On a forklift's carriage, a load backrest has to be carried from the left end of a steel cross bar. Positions are (x forward of the front axle, z above ground) in mm, seen from the left.

- The bar's end face spans x 50 to 75 and z 488 to 555. It has two M10 threads at (62.5, 505) and (62.5, 538).
- The backrest's side is 8 mm plate that lies flat against this part. It has two 13.5 mm holes at (100, 430) and (100, 620), for M12 x 20 bolts put in from outside.
- The backrest comes off for transport; this part may stay on.
- Boxes leaning back while the truck brakes push with 0.75 kN at z 830.
- Nothing may stand out between the two plates.
- 150 a year.

The bar is too small to hold the backrest directly, so this plate spreads two close screws to two bolts 190 mm apart. It is 12 mm S235, 78 x 240 mm with 8 mm corners, laser cut, then countersunk and tapped.

Twelve millimetres is what an M12 x 20 bolt has left after the 8 mm backrest, so the thread is full and the bolt does not stick out behind. It also takes the whole head of a countersunk M10 screw. With those heads flush in the outer face, the backrest lies flat over them.

The push of 0.75 kN acts 308 mm above the middle of the M10 pair, which makes 230 N m. Over their 33 mm spacing that is about 7 kN of shear on each screw. The bar's height allows little more spacing, so this pair is the joint to keep tight.

The model, in build123d:

```python
"""Left end plate, seen from outside.

X runs to the rear from the front axle, so the brief's x = 100 is -100 here. Y is the height above ground, and Z runs outward from the bar's end face.
"""

import math
from build123d import *

CLEARANCE = {3: 3.4, 4: 4.5, 5: 5.5, 6: 6.6, 8: 9, 10: 11, 12: 13.5, 16: 17.5, 20: 22}


def sin(degrees):
    return math.sin(math.radians(degrees))


def tan(degrees):
    return math.tan(math.radians(degrees))


FORK_X = 130
FORK_T = 40
BOARD_T = 15
BAR_T = 25
BOARD_X = FORK_X - FORK_T - BOARD_T
BAR_X = BOARD_X - BAR_T
END_T, END_Z, END_H, END_W = 12, 405, 240, 78
END_SCREW_ZS, BACKREST_BOLT_ZS, BACKREST_BOLT_X = (505, 538), (430, 620), 100


def path(corners, close=False):
    """Lines and tangent arcs through corners (x, y) or (x, y, radius)."""
    spots, count, stops, edges = [Vector(c[0], c[1]) for c in corners], len(corners), [], []
    for k, corner in enumerate(corners):
        here, radius = spots[k], corner[2] if len(corner) > 2 else 0
        if not radius:
            stops.append((here, None, here))
            continue
        back, ahead = (spots[k - 1] - here).normalized(), (spots[(k + 1) % count] - here).normalized()
        half = back.get_angle(ahead) / 2
        stops.append((here + back * (radius / tan(half)), here + (back + ahead).normalized() * (radius / sin(half) - radius), here + ahead * (radius / tan(half))))
    for k, (start, middle, end) in enumerate(stops):
        if middle is not None:
            edges.append(Edge.make_three_point_arc(start, middle, end))
        if (close or k < count - 1) and (stops[(k + 1) % count][0] - end).length > 1e-4:
            edges.append(Edge.make_line(end, stops[(k + 1) % count][0]))
    return Wire(edges)


def outline(corners, on=Plane.XY):
    """A sketch through the corners, facing along its plane's normal."""
    turning = sum(a[0] * b[1] - a[1] * b[0] for a, b in zip(corners, corners[1:] + corners[:1]))
    return Face(path(corners if turning > 0 else corners[::-1], True)).moved(Location(on))


def oblong(length, width, radius=0, at=(0, 0), on=Plane.XY):
    return outline([(at[0] + i * length / 2, at[1] + j * width / 2, radius) for i, j in ((-1, -1), (1, -1), (1, 1), (-1, 1))], on)


def drill(d, spots, depth=None):
    """Holes at the spots: through, or blind against the spot's z axis."""
    with Locations(*spots):
        if depth:
            Cylinder(d / 2, depth, align=(Align.CENTER, Align.CENTER, Align.MAX), mode=Mode.SUBTRACT)
        else:
            Hole(d / 2)


def block(length, width, height, at=(0, 0, 0), radius=0, mode=Mode.ADD):
    extrude(oblong(length, width, radius, at[:2], Plane.XY.offset(at[2])), amount=height, mode=mode)


side = -1

with BuildPart() as plate:
    block(END_W, END_H, END_T, (side * (BAR_X - 3 + END_W / 2), END_Z + END_H / 2, 0), 8)
    drill(12, [(side * BACKREST_BOLT_X, z) for z in BACKREST_BOLT_ZS])
    with Locations(*[(side * (BAR_X + BAR_T / 2), z, END_T) for z in END_SCREW_ZS]):
        CounterSinkHole(CLEARANCE[10] / 2, 11.2, counter_sink_angle=90)

result = plate.part
```
